This is the right side of a toy buggy's roll cage. It joins the body's other parts, and children lift the 0.95 kg car by it.

Datum: floor midway between the axles; x forward, y to the right, z up (mm).

- Deck top at z 70.2; 2.2 mm screws rise through it at (18, 46) and (−45, 42.5).
- Seven cross tubes end in 2.5 × 2.8 mm pegs. Shoulders: (28.5, 38.5, 127.4), (−22, 38.5, 126.7), (64, 51, 93.5), (127, 32, 93.5), (−108, 37.8, 107.3), (−129, 37.5, 102), (−129, 41, 93).
- Side sheet, screwed along y; inner face at (−103, 50.6, 88.8), (−40, 59.6, 89), (−37.5, 58.6, 56.4), (74.5, 57.4, 87.8), (55, 58.8, 57.4).
- Roof underside z 131.4 at (34.5, 40.5), (−30.5, 40); bonnet underside z 97.6 at (75, 51).
- 100,000 a year.

Seventeen fixing points on one slender frame call for a single moulding, so I make it in ABS, with the mould parting along the tubes' axes.

The main rails are solid 4 mm rod. Lifted by the longest free rail, 68 mm, a 9.3 N load gives 9.3 × 68 / 4 / 6.28 = 25 MPa, and ABS bears about 40. A 3 mm rod would see 60 MPa and break. The struts are 3.5 mm, and small balls blend the joints.

Pegs and side-sheet screws all lie along y, the mould's draw, so their holes need no slides. The peg sockets are 2.62 mm across and 3.1 mm deep, which leaves room for cement. The three holes for roof and bonnet open upward and the two for the deck open downward, so they need slides.

Two uprights carry the deck's lugs, and short tabs hang the upper sheet screws from the rails. A small flat on the sill takes the gate.

CAD program (FreeCAD, mm):

```python
"""Right cage, mirrored from the left one. Here y runs to the left, against the brief's datum, so the finished part lies at negative y."""

import FreeCAD as App
import Part
from FreeCAD import Vector
from math import radians, tan

COVER = 1.2
SHEET = 0.6
SMALL_PILOT = 1.7
SIDES = (1, -1)
RIM_Z = 69
DECK_TOP = RIM_Z + COVER
BODY_SCREWS = [(x, s * y) for x, y in ((18, 46), (-45, 42.5)) for s in SIDES]
TUBE_R, STRUT_R, NODE_R, PEG_D, PEG_LENGTH = 2, 1.75, 2.15, 2.5, 2.8
NODES = dict(a_top=(36, 41.5, 127.5), b_top=(-32, 41.5, 126.5), d_top=(-90, 41, 111.8), tail_top=(-129, 40.5, 102), tail_low=(-129.5, 44, 93),
             d_low=(-69, 53.4, 93.5), c_low=(-62, 54.4, 93.5), b_low=(-14, 58, 94), dip=(34.5, 58.5, 76), a_low=(64, 54, 93.5),
             sill_rear=(-45, 54, 56), sill_front=(55, 56, 56), knee=(66, 56, 73),
             brace=(99, 46.5, 94.5), nose_top=(127, 35, 93.5), nose_low=(110, 47, 79), nose_bend=(119, 42.5, 81.5))
RAILS = (("a_low", "a_top", "b_top", "tail_top", "tail_low", "d_low", "b_low", "dip", "a_low", "brace", "nose_top", "nose_bend", "nose_low", "knee"), ("sill_rear", "sill_front", "knee"))
STRUTS = (("b_top", "b_low"), ("b_top", "c_low"), ("d_top", "d_low"), ("brace", "nose_low"), ("knee", "a_low"))
CROSS_BARS = dict(front=(28.5, 38.5, 127.4), rear=(-22, 38.5, 126.7), cowl=(64, 51, 93.5), nose=(127, 32, 93.5), boot=(-108, 37.8, 107.3))
TAIL_BARS = ((-129, 37.5, 102), (-129, 41, 93))
POST_R, LUG_TOP, CAGE_GATE = 1.8, 79, (-25, 54.4, 53.7)
PANEL_BOSS, PANEL_PILOT = 6.5, 5.5  # how deep under a panel screw's head
PANEL_SCREWS = ((-103, 51.2, 88.8), (-40, 60.2, 89), (-37.5, 59.2, 56.4), (74.5, 58, 87.8), (55, 59.4, 57.4))  # x, seat, z
ROOF_TOP = 132.5
ROOF_SCREWS = [(x, s * y) for x, y in ((34.5, 40.5), (-30.5, 40)) for s in SIDES]
CORNER_SCREW = (75, 51, 98.2)

UP = Vector(0, 0, 1)
ACROSS = Vector(0, 1, 0)


def pad(x0, x1, z0, z1, y0, y1, taper=0):
    """A block from y0 to y1, with the given outline at y1 and draft toward y0."""
    by = (y1 - y0) * tan(radians(taper))
    return Part.makeWedge(x0 + by, y0, z0 + by, z0, x0, x1 - by, y1, z1 - by, z1, x1)


def post(at, d, start, end, taper, axis=UP):
    """A round boss or hole of diameter d at start, narrowing toward end; both are measured along the axis from the point at."""
    base = Vector(*at) + axis * start
    way = axis * (1 if end > start else -1)
    length = abs(end - start)
    if taper:
        return Part.makeCone(d / 2, d / 2 - length * tan(radians(taper)), length, base, way)
    return Part.makeCylinder(d / 2, length, base, way)


def hole(at, d, start, end, axis=UP):
    return post(at, d, start, end, 0, axis)


def pilot(at, d, start, end, axis=UP):
    """A screw's pilot hole from start, with a lead-in and draft."""
    way = 1 if end > start else -1
    return [post(at, d + 0.08, start - way * 0.2, end, 0.65, axis), post(at, d + 1, start - way * 0.2, start + way * 0.4, 45, axis)]


def tube(a, b, r=TUBE_R, short=0.4):
    a, b = Vector(a), Vector(b)
    length = (b - a).Length
    way = (b - a).normalize()
    return Part.makeCylinder(r, length - 2 * short, a + way * short, way)


def node(at, r=NODE_R):
    ball = Part.makeSphere(r)
    ball.Placement = App.Placement(Vector(*at), App.Rotation(Vector(0.6, 0.8, 0), Vector(-0.24, 0.18, 1), Vector(0.8, -0.6, 0.3), "ZXY"))
    return ball


def flat(lists):
    return [item for items in lists for item in items]


def on_tube(a, b, x):
    """The point at x on the tube between two nodes."""
    a, b = Vector(*NODES[a]), Vector(*NODES[b])
    return a + (b - a) * ((x - a.x) / (b.x - a.x))


def cage_posts():
    # Foot and head of the two uprights behind the side panel, which carry the lugs for the body screws
    return [(on_tube("sill_rear", "sill_front", x), on_tube(*rail, x)) for (x, _), rail in zip(BODY_SCREWS[::2], (("b_low", "dip"), ("d_low", "b_low")))]


def cage_tubes():
    """The two ends and the radius of each tube of the left side."""
    rails = [(NODES[a], NODES[b], TUBE_R) for rail in RAILS for a, b in zip(rail, rail[1:])]
    return rails + [(NODES[a], NODES[b], STRUT_R) for a, b in STRUTS] + [(foot, head, POST_R) for foot, head in cage_posts()]


def cage_lugs():
    """x and y of each body screw, and y of its upright."""
    return [(x, y, foot.y + (head.y - foot.y) * (LUG_TOP - foot.z) / (head.z - foot.z)) for (x, y), (foot, head) in zip(BODY_SCREWS[::2], cage_posts())]


def cage_tabs():
    """The upper panel screws hang on tabs: the screw's height, and the point of the rail above it."""
    rails = (("tail_low", "d_low"), ("d_low", "b_low"), ("a_low", "brace"))
    return [(z, on_tube(*rail, x)) for (x, _, z), rail in zip((screw for screw in PANEL_SCREWS if screw[2] > LUG_TOP), rails)]


def peg_holes():
    return [*CROSS_BARS.values(), *TAIL_BARS]


def panel_bosses():
    return [post((x, 0, z), 4.8, seat - PANEL_BOSS, seat - SHEET, 0.8, ACROSS) for x, seat, z in PANEL_SCREWS]


def upright_bosses():
    """Under the screws of the roof, and of the bonnet's corner: x, y and the screw's seat."""
    return [*((x, y, ROOF_TOP - 0.5) for x, y in ROOF_SCREWS[::2]), CORNER_SCREW]


def make_left_cage():
    used = {name for rail in RAILS for name in rail}
    nodes = [node(NODES[name]) for name in sorted(used)]
    cage = nodes[0].multiFuse(nodes[1:])
    for a, b, r in cage_tubes():
        cage = cage.fuse(tube(a, b, r))
    cage = cage.multiFuse([pad(x - 2.2, x + 2.2, DECK_TOP - 0.06, LUG_TOP, y - 2.4, root, 0.6) for x, y, root in cage_lugs()])
    cage = cage.multiFuse(panel_bosses())
    cage = cage.fuse(pad(CAGE_GATE[0] - 2.2, CAGE_GATE[0] + 2.2, CAGE_GATE[2], CAGE_GATE[2] + TUBE_R, CAGE_GATE[1], CAGE_GATE[1] + 1.4))  # a flat for the gate
    cage = cage.multiFuse([pad(rail.x - 1.6, rail.x + 1.6, z, rail.z, rail.y - 1.1, rail.y + 1.1) for z, rail in cage_tabs()])
    cage = cage.multiFuse([post((x, 0, z), 4.6, y, y + 4.2, 2, ACROSS) for x, y, z in peg_holes()])
    cage = cage.multiFuse([post((x, y, 0), 4.5, seat - SHEET, seat - PANEL_BOSS, 0) for x, y, seat in upright_bosses()])
    cage = cage.cut([hole((x, 0, z), PEG_D + 0.12, y - 2, y + PEG_LENGTH + 0.3, ACROSS) for x, y, z in peg_holes()])
    cage = cage.cut([hole((x, 0, z), 4.4, y - 3, y, ACROSS) for x, y, z in peg_holes()])
    cage = cage.cut(flat(pilot((x, 0, z), SMALL_PILOT, seat - SHEET, seat - PANEL_PILOT, ACROSS) for x, seat, z in PANEL_SCREWS))
    cage = cage.cut([hole((x, 0, z), 7, seat - SHEET, seat + 5, ACROSS) for x, seat, z in PANEL_SCREWS])
    cage = cage.cut(flat(cage_slide_holes()))
    return cage.removeSplitter()


def cage_slide_holes():
    """The pilot holes that open upward, and those that open downward."""
    return (flat(pilot((x, y, 0), SMALL_PILOT, seat - SHEET, seat - PANEL_PILOT) for x, y, seat in upright_bosses()),
            flat(pilot((x, y, 0), SMALL_PILOT, DECK_TOP, LUG_TOP - 1.2) for x, y in BODY_SCREWS[::2]))


part = make_left_cage()

result = part.mirror(Vector(0, 0, 0), Vector(0, 1, 0))
Part.show(result)
```
